The underside of the autoclave's base needs closing, one piece per unit, 4,000 a year. Inside are mains terminals and a warm vessel floor, so air must get through but a 12 mm test finger must not.

From the unit's vertical axis: the skirt ends in a rolled edge whose lowest line is at radius 144.9 mm and whose outside is at 147.1 mm; it stands on this part. Three rubber feet, 25 mm across, are held by M5 screws at radius 122.5 mm, at 90, 210 and 330°. The screws run up into supports on the skirt, directly above. An M4 earth screw goes at the same radius, at 155°. Each foot passes up to 65 N. The floor below may be wet. It is out of sight, and cost counts.

This is a flat disc, since the supports directly above the feet take the load and the disc is only clamped between. I use 1.5 mm galvanised steel: it resists a wet bench, costs less than stainless, and nobody sees it. The outline and all openings are laser-cut in one setting, so no press tool has to be paid off over 4,000 pieces.

The radius is 145.5 mm. That carries the rolled edge on its lowest line at 144.9 mm and stays hidden inside the 147.1 mm outside.

Air enters through 24 radial slots, 44 x 4 mm, about 41 cm² in all. A 12 mm finger can't pass a 4 mm slot. At their inner ends, 11.7 mm of metal remains between neighbours.

The foot holes are 6 mm, which gives the M5 screws 0.5 mm of play all round. The earth screw has a 4.5 mm hole.

The part in FreeCAD (millimetres):

```python
"""Cover."""

from math import sqrt

import FreeCAD as App
import Part
from FreeCAD import Vector

THIN = 0.8
SHEET = 1.5
M5 = 5
STUD_CLEAR = 4.5
SKIRT_R = 143.5
SKIRT_IN = SKIRT_R - THIN
FOOT_ANGLES = (90, 210, 330)
TAB_W = 16
LONG_TAB = 20
TAB_R = sqrt(SKIRT_IN**2 - (TAB_W / 2) ** 2)
FOOT_R = TAB_R - LONG_TAB
COVER_R, VENTS, VENT_R, VENT = 145.5, 24, 80, (44, 4)  # the skirt stands on the cover
EARTH_ANGLE = 155

ORIGIN = Vector(0, 0, 0)
Z = Vector(0, 0, 1)


def radial_slot(radius, length, width):
    r = width / 2
    x1 = radius - length / 2 + r
    x2 = radius + length / 2 - r
    edges = [
        Part.LineSegment(Vector(x1, -r, 0), Vector(x2, -r, 0)).toShape(),
        Part.Arc(Vector(x2, -r, 0), Vector(x2 + r, 0, 0), Vector(x2, r, 0)).toShape(),
        Part.LineSegment(Vector(x2, r, 0), Vector(x1, r, 0)).toShape(),
        Part.Arc(Vector(x1, r, 0), Vector(x1 - r, 0, 0), Vector(x1, -r, 0)).toShape(),
    ]
    return Part.Face(Part.Wire(edges)).extrude(Vector(0, 0, SHEET))


def hole(radius, at, angle):
    return Part.makeCylinder(radius, SHEET, Vector(at, 0, 0)).rotated(ORIGIN, Z, angle)


vent = radial_slot(VENT_R, *VENT)
cutters = [vent.rotated(ORIGIN, Z, i * 360 / VENTS) for i in range(VENTS)]
cutters += [hole(M5 / 2 + 0.5, FOOT_R, angle) for angle in FOOT_ANGLES]
cutters.append(hole(STUD_CLEAR / 2, FOOT_R, EARTH_ANGLE))

result = Part.makeCylinder(COVER_R, SHEET).cut(cutters)
Part.show(result)
```
